At a robot's shoulder, cables cross an open, kidney-shaped duct and need a removable lid against sparks and wet dust. All positions are from the shoulder axis, forward and up, in mm. The duct's flat face is bounded by arcs of radius 80 about (8, −3), 60 about (−94, −139) and 86 about (−68, −113), with a hollow of radius 98 about (−174, 9). It has M5 threads at (48, 57), (−41, 50), (−76, −29), (−130, −101), (−114, −187) and (30, −104). A 1 mm rubber gasket on it is squeezed to 0.8 mm. Near (−59, −102) a cable bracket stands 34 mm out of the face. The lid takes only knocks. 900 are needed yearly.

The lid needs depth for the bracket and a curved outline, which rules out flat sheet. At 900 a year a sand casting in A356 gives that shape from a cheap pattern, and only the rim and the screw holes are machined.

It is a pillow with a 4 mm wall whose flat crest stands 46 mm above the duct's face. Inside, that leaves 42 mm, so the bracket clears the crest by 8 mm. The sides lean inward toward the crest, so the pattern draws freely.

The rim follows the duct's outline and is cast with 2 mm of stock for facing. At the six screws the dome is scooped out to a 6 mm thick seat. The scoops open outward, so a driver reaches the heads and water runs off. Behind each scoop the wall keeps its 4 mm.

The part in build123d (millimetres):

```python
"""Duct cover. X is forward, Y out of the duct's face and Z up; the shoulder axis lies at X = 150, Z = 465, and the duct's face at Y = 194."""

import math
from functools import cache
from typing import NamedTuple
from build123d import *

THREAD = {3: (0.5, 3.4, 5.5, 2.5, 6.5), 4: (0.7, 4.5, 7, 3, 8), 5: (0.8, 5.5, 8.5, 4, 9.5), 6: (1, 6.6, 10, 5, 11), 8: (1.25, 9, 13, 6, 14),
          10: (1.5, 11, 16, 8, 17.5), 12: (1.75, 13.5, 18, 10, 20), 16: (2, 18, 24, 14, 34)}  # pitch, clearance hole, head, key, counterbore


def sign(way):
    return 1 if way[0] == "+" else -1


def point(axis, level, at=(0, 0)):
    """The point at a level along an axis; at gives the other two coordinates in order."""
    k = "XYZ".index(axis)
    return Vector(*at[:k], level, *at[k:])


def polar(r, angle, at=(0, 0)):
    return at[0] + r * math.cos(math.radians(angle)), at[1] + r * math.sin(math.radians(angle))


class Screws(NamedTuple):
    """Like screws with their heads toward way: the thread starts at level face, the heads bear at level seat."""
    d: int
    length: int
    way: str
    face: float
    seat: float
    spots: list
    kind: str = "ISO4762"
    through: float = 0  # thickness of a wall that is tapped right through
    more: float = 0  # thread beyond what the screw needs, where some of the holes run out

    @property
    def tap_depth(self):
        return self.through or math.ceil(self.length - sign(self.way) * (self.seat - self.face) + 2 * THREAD[self.d][0]) + self.more

    @property
    def drill_depth(self):
        return self.through or math.ceil(self.tap_depth + 2 * THREAD[self.d][0])


STOCK = 2
COVER_WALL = 4
COVER_EAR = 6
GAP = 0.8
PIP_H = 1


def cover_screws(d, way, face, ears, more=0):
    return Screws(d, 16, way, face, face + sign(way) * (GAP + COVER_EAR), [e[:2] for e in ears], more=more)


DUCT = [(158, 462, 80), (-24, 474, -98), (56, 326, 60), (82, 352, 86)]
DUCT_CREST = [(162, 476, 42), (-24, 474, -130), (50, 320, 30), (82, 352, 60)]
DUCT_FACE = 194
DUCT_TOP = 240
DUCT_EARS = [(198, 522, 56), (109, 515, 133), (74, 436, 158), (20, 364, 134), (36, 278, -112), (180, 361, -32)]
DUCT_COVER_SCREWS = cover_screws(5, "+Y", DUCT_FACE, DUCT_EARS, 1)._replace(length=14)


def plane(axis, level):
    """The sketch plane square to an axis; its u and v are the other two axes in order."""
    return {"X": Plane.YZ.offset(level), "Y": Plane.XZ.offset(-level), "Z": Plane.XY.offset(level)}[axis]


def band(circles, grow=0):
    """The closed outline of arcs and tangents round circles."""
    circles = [(Vector(u, v), r + grow) for u, v, r in circles]
    if len(circles) == 1:
        return Wire.make_circle(circles[0][1], Plane(circles[0][0]))
    normals = []
    for (a, r), (b, s) in zip(circles, circles[1:] + circles[:1]):
        way, lean = (b - a).normalized(), (r - s) / (b - a).length
        normals.append(way * lean + Vector(way.Y, -way.X) * math.sqrt(1 - lean * lean))
    edges = []
    for k, (centre, r) in enumerate(circles):
        before, after, (on, s) = normals[k - 1], normals[k], circles[(k + 1) % len(circles)]
        edges.append(Edge.make_tangent_arc(centre + before * r, Vector(-before.Y, before.X), centre + after * r))
        edges.append(Edge.make_line(centre + after * r, on + after * s))
    return Wire(edges)


def lofted(axis, sections, ruled=False):
    """A solid through sections (level, circles) or (level, circles, grow)."""
    return Solid.make_loft([plane(axis, level) * band(*rest) for level, *rest in sections], ruled)


def prism(axis, circles, a, b, grow=0, draft=0):
    """An outline extruded from level a to level b; with draft it narrows toward b."""
    if draft:
        return lofted(axis, [(a, circles, grow), (b, circles, grow - abs(b - a) * math.tan(math.radians(draft)))], True)
    return Solid.extrude(plane(axis, a) * Face(band(circles, grow)), point(axis, b - a))


def turned(axis, profile, at=(0, 0)):
    """A closed profile (radius, level) revolved about an axis."""
    face = Face(Wire.make_polygon([point(axis, level, (at[0] + r, at[1])) for r, level in profile]))
    return Solid.revolve(face, 360, Axis(point(axis, 0, at), point(axis, 1)))


def disc(axis, d, a, b, at=(0, 0), draft=0):
    return turned(axis, [(0, a), (d / 2, a), (d / 2 - abs(b - a) * math.tan(math.radians(draft)), b), (0, b)], at)


def between(foot, crest, lean):
    return [tuple(p + (q - p) * lean for p, q in zip(low, high)) for low, high in zip(foot, crest)]


def dome(axis, foot, crest, a, b, wall=0):
    """A pillow from the outline foot at level a to the flat crest at level b; with wall, the room inside it."""
    out, sections = math.copysign(1, b - a), []
    a, b = a - out * bool(wall), b - out * wall
    for turn in map(math.radians, range(0, 91, 15)):
        rise, lean = 0.92 * math.sin(turn) + 0.08 * (1 - math.cos(turn)), 0.88 * (1 - math.cos(turn)) + 0.12 * math.sin(turn)
        sections.append((a + (b - a) * rise, between(foot, crest, lean), -wall * (1 - 0.7 * lean)))
    return lofted(axis, sections)


def cut(*solids):
    """Takes solids, or lists of them, out of the part that is being built."""
    for item in solids:
        add(item, mode=Mode.SUBTRACT)


def beyond(way, level):
    """All that lies past a level: what a facing cut takes."""
    return disc(way[1], 2400, level, level + sign(way) * 400)


def cleared(screws, top=None):
    """The clearance holes of a set of screws, counterbored from level top."""
    up, (_, hole, _, _, bore) = sign(screws.way), THREAD[screws.d]
    head = [(hole / 2, screws.seat + up), (0, screws.seat + up)] if top is None else [(hole / 2, screws.seat), (bore / 2, screws.seat), (bore / 2, top + up), (0, top + up)]
    return [turned(screws.way[1], [(0, screws.face - up), (hole / 2, screws.face - up), *head], at) for at in screws.spots]


def posts(axis, spots, d, a, b, draft=0):
    return [disc(axis, d, a, b, at[:2], draft) for at in spots]


def scallops(screws, ears, top, wall=0):
    """The recesses for a cover's screw heads; with wall, the bosses behind them."""
    r = THREAD[screws.d][4] / 2 + 0.5 + wall
    start = screws.face - sign(screws.way) * 4 if wall else screws.seat
    return [prism(screws.way[1], [(u, v, r), (*polar(24, out, (u, v)), r + 3)], start, top, draft=-2.5) for u, v, out in ears]


def cover_casting(skin, room, screws, ears, top):
    """A cover's outside with the recesses for its screws, and its hollow with their bosses."""
    with BuildPart() as hollow:
        add(room)
        cut(*scallops(screws, ears, top, COVER_WALL))
    with BuildPart() as cover:
        add(skin)
        cut(scallops(screws, ears, top))
    return cover.part, hollow.part


def dome_casting(foot, crest, top, screws, ears):
    axis, up = screws.way[1], sign(screws.way)
    rim = screws.face + up * (GAP - STOCK)
    return cover_casting(dome(axis, foot, crest, rim, top), dome(axis, foot, crest, rim, top, COVER_WALL), screws, ears, top + up)


def machined_cover(casting, screws, ears, pip=0):
    """With pip, it stands on a pip of that diameter round each screw."""
    axis, up, (skin, room) = screws.way[1], sign(screws.way), casting
    rim = screws.face + up * (PIP_H if pip else GAP)
    with BuildPart() as cover:
        add(skin)
        cut(room, beyond("+-"[up > 0] + axis, rim))
        if pip:
            add(posts(axis, ears, pip, rim, screws.face))
        cut(cleared(screws._replace(spots=[e[:2] for e in ears])))
    return cover.part


@cache
def duct_cover_casting():
    return dome_casting(DUCT, DUCT_CREST, DUCT_TOP, DUCT_COVER_SCREWS, DUCT_EARS)


@cache
def make_duct_cover():
    return machined_cover(duct_cover_casting(), DUCT_COVER_SCREWS, DUCT_EARS)


result = make_duct_cover()
```
